A reusable media bottle needs a hand-tightened closure that seals without any separate gasket, inverted and down to −40 °C, and that vents yet stays on when loosened by one turn in 121 °C steam. With the rim as datum, the bottle's neck has a 44 ± 0.25 mm bore with a 1.5 mm lip radius, a flat on the rim from 47 to 51 mm diameter, a plain 53 mm pilot, and a GL 56 thread (56 mm, 4 mm pitch, one start, right hand) from 3 to 15 mm down; a cone widens from 51.6 mm across at 18.8 mm down to 59 mm at 24 mm, and must not be touched. Closing takes at most 3.5 N·m, 4.5 N·m must do no harm, the top carries a 40 mm round label, ethanol and bleach are wiped on, and 50,000 a year are wanted.

Two seals hang from the ceiling. A plug 44.45 mm across is squeezed by the lip; with ±0.12 mm on its own size, 0.08 mm of squeeze remains at the limits. Its wall is only 0.6 mm, to keep the drag low. Cold can shrink it free, so a narrow ring, 3.5 mm high, also presses on the middle of the rim's flat.

The plug reaches 2.1 mm below the rim. One turn lifts it 4 mm and vents the bottle, with 1.5 of the 2.5 turns still engaged.

Medical polypropylene stands the steam and the cleaners. The cap is moulded on a core that unscrews, while 18 ribs and five small lugs under the skirt hold it still. The ribs widen upward to 64 mm across, so the mould parts at the top chamfer; they also give wet gloves a grip. The lugs stay about 2 mm clear of the neck's cone. Inside the chamfer, a 56.6 mm flat takes the label.

The part in FreeCAD (millimetres):

```python
"""Cap, top up: the skirt's lower edge at z = 0; when it is tight, the bottle's rim is at RING_Z, 18.5 mm up."""

from math import radians, sin, sqrt, tan

import FreeCAD as App
import Part
from FreeCAD import Vector

RIM_EDGE = 1
BORE_R, LIP_R = 22, 1.5  # one smooth bore, whose rounded lip leads the plug in and is its seat
THREAD_D = 56
PITCH = 4
CORE_R = 26.5
PILOT = 3
TURNS = 2.5  # of the cap's thread; the neck's runs half a turn further down, so that only the seals stop the cap
THREAD_R = THREAD_D / 2
CAP_H, TOP_R = 24.5, 28.3
SKIRT_R, DRAFT = 30.5, 1
RIBS, RIB_R, RIB_Z = 18, 32, 8.5  # the ribs grow out of the skirt at RIB_Z, and reach RIB_R at the chamfer
RIB_CREST, RIB_ROOT, RIB_H, FLUTE_R = 1.2, 9.6, 1.7, 9
LUGS, LUG_W, LUG_H, LUG_T, LUG_DRAFT = 5, 4.8, 1.3, 1.5, 10
PANEL, MOUTH_R, LEAD_IN, ROOT_BLEND = 2.5, 28.5, 0.6, 0.4
RING_H, RING_ROOT, RING_LAND, RING_BLEND = 3.5, 1.4, 0.5, 0.2
PLUG_WALL, NOSE_L, NOSE_IN = 0.6, 0.6, 0.2  # the plug ends just past the lip, so that half a turn vents the bottle
SQUEEZE = 0.45  # on the plug's diameter; where frost or age takes it away, the ring seals alone
CEILING = CAP_H - PANEL
RING_Z, RING_R = CEILING - RING_H, (BORE_R + LIP_R + CORE_R - RIM_EDGE) / 2
PLUG_Z, PLUG_R = RING_Z - LIP_R, BORE_R + SQUEEZE / 2
CAP_THREAD_Z = RING_Z - PILOT - PITCH * TURNS
CHAMFER_Z = CAP_H - (RIB_R - TOP_R)
ORIGIN, UP = Vector(0, 0, 0), Vector(0, 0, 1)


def revolved(corners, blends={}):
    """Solid of revolution about Z from (radius, z) corners, some of them rounded."""
    points = [Vector(x, 0, z) for x, z in corners]
    bends = []
    for i, point in enumerate(points):
        radius = blends.get(corners[i], 0)
        before = (points[i - 1] - point).normalize()
        after = (points[(i + 1) % len(points)] - point).normalize()
        half = before.getAngle(after) / 2
        middle = point + (before + after).normalize() * (radius / sin(half) - radius)
        bends.append((radius, point + before * (radius / tan(half)), middle, point + after * (radius / tan(half))))
    edges = []
    for i, (radius, start, middle, end) in enumerate(bends):
        edges.append(Part.makeLine(bends[i - 1][3], start))
        if radius:
            edges.append(Part.Arc(start, middle, end).toShape())
    return Part.Face(Part.Wire(edges)).revolve(ORIGIN, UP, 360)


slope = tan(radians(DRAFT))
lean = (RIB_R - SKIRT_R - RIB_Z * slope) / (CHAMFER_Z - RIB_Z)
crest = RIB_R + lean * (CAP_H - CHAMFER_Z)
# One grip rib with hollow flanks, which sinks into the skirt on its way down
start = Vector(crest, RIB_CREST / 2, CAP_H)
end = Vector(crest - RIB_H, RIB_ROOT / 2, CAP_H)
chord = end - start
sagitta = FLUTE_R - sqrt(FLUTE_R**2 - (chord.Length / 2) ** 2)
middle = (start + end) * 0.5 + Vector(-chord.y, chord.x, 0).normalize() * sagitta
flank = Part.Arc(start, middle, end).toShape()
back = Part.makePolygon([
    end,
    Vector(TOP_R, RIB_ROOT / 4, CAP_H),
    Vector(TOP_R, -RIB_ROOT / 4, CAP_H),
    Vector(end.x, -end.y, CAP_H),
])
front = Part.makeLine(Vector(start.x, -start.y, CAP_H), start)
profile = Part.Wire([flank, *back.Edges, flank.mirror(ORIGIN, Vector(0, 1, 0)), front])
rib = Part.Face(profile).extrude(Vector(-lean, 0, -1) * (CAP_H - RIB_Z + 1))

cap = Part.makeCone(SKIRT_R, SKIRT_R + CAP_H * slope, CAP_H)
cap = cap.fuse([rib.rotated(ORIGIN, UP, (i + 0.5) * 360 / RIBS) for i in range(RIBS)]).removeSplitter()
# Top chamfer
cap = cap.cut(revolved([(TOP_R - 1, CAP_H + 1), (RIB_R + 2, CHAMFER_Z - 2), (RIB_R + 2, CAP_H + 1)]))
# Mouth, GL 56 thread, rim ring, and the plug with its nose
ring = [(RING_R + RING_ROOT / 2, CEILING), (RING_R + RING_LAND / 2, RING_Z), (RING_R - RING_LAND / 2, RING_Z), (RING_R - RING_ROOT / 2, CEILING)]
plug = [(PLUG_R, CEILING), (PLUG_R, PLUG_Z), (PLUG_R - NOSE_IN, PLUG_Z - NOSE_L),
        (PLUG_R - PLUG_WALL, PLUG_Z - NOSE_L), (PLUG_R - PLUG_WALL - (CEILING - PLUG_Z) * slope, CEILING)]
hollow = [(0, 0), (MOUTH_R, 0), (MOUTH_R - CAP_THREAD_Z * slope, CAP_THREAD_Z - LEAD_IN), (THREAD_R, CAP_THREAD_Z), (THREAD_R, CEILING),
          *ring, *plug, (0, CEILING)]
blends = {corner: ROOT_BLEND for corner in hollow if corner[0] > 0 and corner[1] == CEILING}
blends.update({corner: RING_BLEND for corner in ring[1:3]})
cap = cap.cut(revolved(hollow, blends))
# Lugs, which hold the cap while its core unscrews
sections = []
for inset, z in ((0, 0), (LUG_H * tan(radians(LUG_DRAFT)), -LUG_H)):
    outer, inner, side = SKIRT_R - inset, SKIRT_R - LUG_T + inset, LUG_W / 2 - inset
    outer_x, inner_x = sqrt(outer**2 - side**2), sqrt(inner**2 - side**2)
    a, b = Vector(outer_x, -side, z), Vector(outer_x, side, z)
    c, d = Vector(inner_x, side, z), Vector(inner_x, -side, z)
    sections.append(Part.Wire([
        Part.Arc(a, Vector(outer, 0, z), b).toShape(),
        Part.makeLine(b, c),
        Part.Arc(c, Vector(inner, 0, z), d).toShape(),
        Part.makeLine(d, a),
    ]))
lug = Part.makeLoft(sections, True, True)
cap = cap.fuse([lug.rotated(ORIGIN, UP, i * 360 / LUGS) for i in range(LUGS)]).removeSplitter()

result = cap
Part.show(result)
```
